A robot's welding torch must be held beside the axis of its tool flange. Torch and bracket may become live; the flange may not.

Datum: the flange axis, on the front of the insulating disc that covers the flange.

- Four M6 screws on a 40 mm circle, at 45° to the torch's direction, come through insulating bushes with an 8 mm shank and an 11 mm collar, 1.5 mm thick.
- A 6 mm ceramic pin stands out 7 mm from the disc, 20 mm off the axis toward the torch.
- The torch's flat foot rests 79 mm off the axis. It has two M6 threads, 34 and 49 mm ahead of the disc, and under it a key with round ends, 12 mm wide and 3.5 mm high, from 25 to 58 mm ahead.
- Torch and cable load it with up to 180 N, about 80 mm ahead of the disc.
- A replaced torch must return to its place.
- 400 a year.

The two mounting faces stand at right angles, so the bracket is an angle with both legs 16 mm thick and 42 mm wide. It is milled from 6061-T6 plate, which keeps the payload down, and anodised.

In the flange leg, just beyond the flange screws, where the pin's hole takes 6 mm of the width, the load makes 180 × 80 / ((42 − 6) × 16² / 6) = 9.4 MPa. The thickness therefore serves the screw seats. In the front of this leg, 11.5 mm counterbores take the bushes' collars, and 8.2 mm holes their shanks, so the flange screws don't touch the bracket. A reamed 6.03 mm hole fits the ceramic pin.

Under the shelf the torch screws are sunk 6 mm. On top, a keyway 12 mm wide and 4 mm deep guides the torch's key. It is open at the front and closed behind, so that a new torch slides back to the same line. The inner corner has the cutter's 10 mm radius.

The part in FreeCAD (millimetres):

```python
"""Torch bracket. X runs forward along the flange axis, Z toward the torch; the front of the insulating disc lies at X = 118."""

import math
import FreeCAD as App
import Part
from FreeCAD import Vector

FLANGE_X = 102
FACING_R = 10  # the corner that the facing cutter leaves
CLEAR = {3: 3.4, 4: 4.5, 5: 5.5, 6: 6.6, 8: 9, 10: 11, 12: 13.5, 16: 18}


def polar(r, angle, centre=(0, 0)):
    return (centre[0] + r * math.cos(math.radians(angle)), centre[1] + r * math.sin(math.radians(angle)))


def circle_of(count, pcd, start=0, centre=(0, 0)):
    return [polar(pcd / 2, start + k * 360 / count, centre) for k in range(count)]


TOOL_SCREWS = circle_of(4, 40, 45)
TOOL_PIN = (0, 20)
DISC_T = 16
BRACKET_T = 16
BRACKET_WIDTH = 42
BRACKET_X = FLANGE_X + DISC_T
BUSH_D = 8
BUSH_SEAT = 8.5
SUNK_D = 11.5
TORCH_SEAT_Z = 79
TORCH_SCREW_Z = 69
TORCH_SCREWS = [(152, 0), (167, 0)]
TORCH_KEY, TORCH_KEY_DEPTH, TORCH_KEY_ENDS = 12, 4, [(149, 0), (170, 0)]  # under the torch's foot
BRACKET_OUTLINE = [(BRACKET_X, -25), (BRACKET_X + BRACKET_T, -25), (BRACKET_X + BRACKET_T, 63), (176, 63), (176, TORCH_SEAT_Z), (138, TORCH_SEAT_Z), (BRACKET_X, 59)]

points = [Vector(x, -BRACKET_WIDTH / 2, z) for x, z in BRACKET_OUTLINE]
bracket = Part.Face(Part.makePolygon(points + points[:1])).extrude(Vector(0, BRACKET_WIDTH, 0))
corner = Vector(BRACKET_X + BRACKET_T, 0, 63)
bracket = bracket.makeFillet(FACING_R, [e for e in bracket.Edges if e.CenterOfMass.distanceToPoint(corner) < 0.01])

cuts = []
for y, z in TOOL_SCREWS:
    # seats of the bushes
    cuts.append(Part.makeCylinder(SUNK_D / 2, BRACKET_T - BUSH_SEAT + 0.2, Vector(BRACKET_X + BUSH_SEAT, y, z), Vector(1, 0, 0)))
    # tool screws
    cuts.append(Part.makeCylinder((BUSH_D + 0.2) / 2, BUSH_SEAT + 0.5, Vector(BRACKET_X - 0.2, y, z), Vector(1, 0, 0)))

# pin
cuts.append(Part.makeCylinder(6.03 / 2, BRACKET_T + 2, Vector(BRACKET_X - 0.2, *TOOL_PIN), Vector(1, 0, 0)))

for x, y in TORCH_SCREWS:
    # seats of the torch screws
    cuts.append(Part.makeCylinder(SUNK_D / 2, TORCH_SCREW_Z - TORCH_SEAT_Z + BRACKET_T + 0.2, Vector(x, y, TORCH_SCREW_Z), Vector(0, 0, -1)))
    # torch screws
    cuts.append(Part.makeCylinder(CLEAR[6] / 2, TORCH_SEAT_Z - TORCH_SCREW_Z + 0.5, Vector(x, y, TORCH_SEAT_Z + 0.2), Vector(0, 0, -1)))

# keyway
x, y = TORCH_KEY_ENDS[0]
floor = TORCH_SEAT_Z - TORCH_KEY_DEPTH
keyway = Part.makeCylinder(TORCH_KEY / 2, TORCH_KEY_DEPTH + 0.2, Vector(x, y, floor))
keyway = keyway.fuse(Part.makeBox(184 - x, TORCH_KEY, TORCH_KEY_DEPTH + 0.2, Vector(x, y - TORCH_KEY / 2, floor))).removeSplitter()
cuts.append(keyway)

for cut in cuts:
    bracket = bracket.cut(cut)

result = bracket.removeSplitter()
Part.show(result)
```
